We need 1,000 pulleys a year for the input of a robot's wrist-bend reducer, under a thin forearm cover. From the shaft's 7 mm shoulder, the 5 mm shaft is 9 mm long; it has a 2 mm key, 6 mm long, and a groove for a 0.6 mm circlip starting at 7.5 mm. The inside of the cover is at 10.5 mm. A 6 mm wide HTD 3M belt links it at 1:1 to a 24-tooth motor pulley 114 mm away, which guards the belt's edge on the shoulder side. The belt is laid in place first and this pulley follows it. It carries up to 0.32 N m at 5,000 rpm.

Height under the cover decides the shape. The teeth take the full 7.5 mm from shoulder to circlip groove, enough for the 6 mm belt and 1.5 mm of float. The belt also needs a rim on the outer side, and that rim has to stand beyond the groove. I therefore sink a recess into it, 13 mm across and 1.5 mm deep. The circlip sits inside with room for pliers, and the rim's face ends level with the shaft, 1.5 mm below the cover.

A rim on the outside is possible because the pulley is fitted after the belt. It is 26.2 mm across and flares away from the teeth.

At 1:1 it has 24 teeth and is 22.2 mm over them. The key takes 0.32 N m at 2.5 mm radius, about 128 N, or 40 MPa on 4 x 0.8 mm. Turned 6061 carries that and stays light at 5,000 rpm. The teeth are milled.

The part in CadQuery (millimetres):

```python
"""Bend pulley. z = 0 is the circlip's end of the teeth, 7.5 mm from the shaft's shoulder, and z runs toward the shoulder; the rim lies below 0, on the cover's side."""

import math
import cadquery as cq

LEAD_IN = 0.5
KEYS = {5: (2, 6)}  # DIN 6885 A, by shaft: side, length

BELT_PITCH = 3
BELT_CORD = 0.38
BELT_FLOAT = 1.5
GROOVE_R, GROOVE_DEPTH, TOOTH_R, PULLEY_RIM, RIM_FLARE = 1, 1.2, 0.3, 1.5, 0.4


def polar(radius, angle):
    return radius * math.cos(math.radians(angle)), radius * math.sin(math.radians(angle))


def keyway_top(shaft):
    return shaft / 2 + 0.4 * KEYS[shaft][0] + 0.2


def pulley_radius(teeth):
    return teeth * BELT_PITCH / (2 * math.pi) - BELT_CORD


def pulley_outline(r, bore, face, size=0.3):
    """The bend reducer's pulley has a recess for its circlip."""
    back, boss = -PULLEY_RIM, bore / 2 + 4
    return [
        (bore / 2, size), (bore / 2 + size, 0),
        (boss, 0),
        (boss, back + size), (boss + size, back),
        (r + 2 - size, back), (r + 2, back + size),
        (r + 2, -RIM_FLARE),
        (r, 0),
        (r, face - LEAD_IN), (r - LEAD_IN, face),
        (bore / 2 + size, face), (bore / 2, face - size),
    ]


def tooth_tip(teeth):
    """The centres of a groove on the x axis and of the rounded tooth tip beside it."""
    r = pulley_radius(teeth)
    groove, tip, apart = r - GROOVE_DEPTH + GROOVE_R, r - TOOTH_R, GROOVE_R + TOOTH_R
    angle = math.degrees(math.acos((groove ** 2 + tip ** 2 - apart ** 2) / (2 * groove * tip)))
    return cq.Vector(groove, 0), cq.Vector(*polar(tip, angle))


teeth, bore, face = 24, 5, 6 + BELT_FLOAT
r, (centre, tip) = pulley_radius(teeth), tooth_tip(teeth)
crest, flank = tip.normalized() * r, centre + (tip - centre).normalized() * GROOVE_R
middle = tip + (flank + crest - tip * 2).normalized() * TOOTH_R  # halfway round the tooth tip

groove = (
    cq.Workplane("XY")
    .moveTo(crest.x, -crest.y)
    .threePointArc((middle.x, -middle.y), (flank.x, -flank.y))
    .threePointArc((r - GROOVE_DEPTH, 0), (flank.x, flank.y))
    .threePointArc((middle.x, middle.y), (crest.x, crest.y))
    .lineTo(r + 1, crest.y)
    .lineTo(r + 1, -crest.y)
    .close()
    .extrude(face)
    .val()
)
grooves = (
    cq.Workplane("XY")
    .polarArray(0, 0, 360, teeth)
    .eachpoint(lambda at: groove.moved(at))
)
keyway = (
    cq.Workplane("XY", origin=(0, 0, -PULLEY_RIM))
    .box(keyway_top(bore), KEYS[bore][0], PULLEY_RIM + face, centered=(False, True, False))
)

wheel = (
    cq.Workplane("XZ")
    .polyline(pulley_outline(r, bore, face))
    .close()
    .revolve(360, (0, 0, 0), (0, 1, 0))
    .cut(grooves)
    .cut(keyway)
)

result = wheel
```
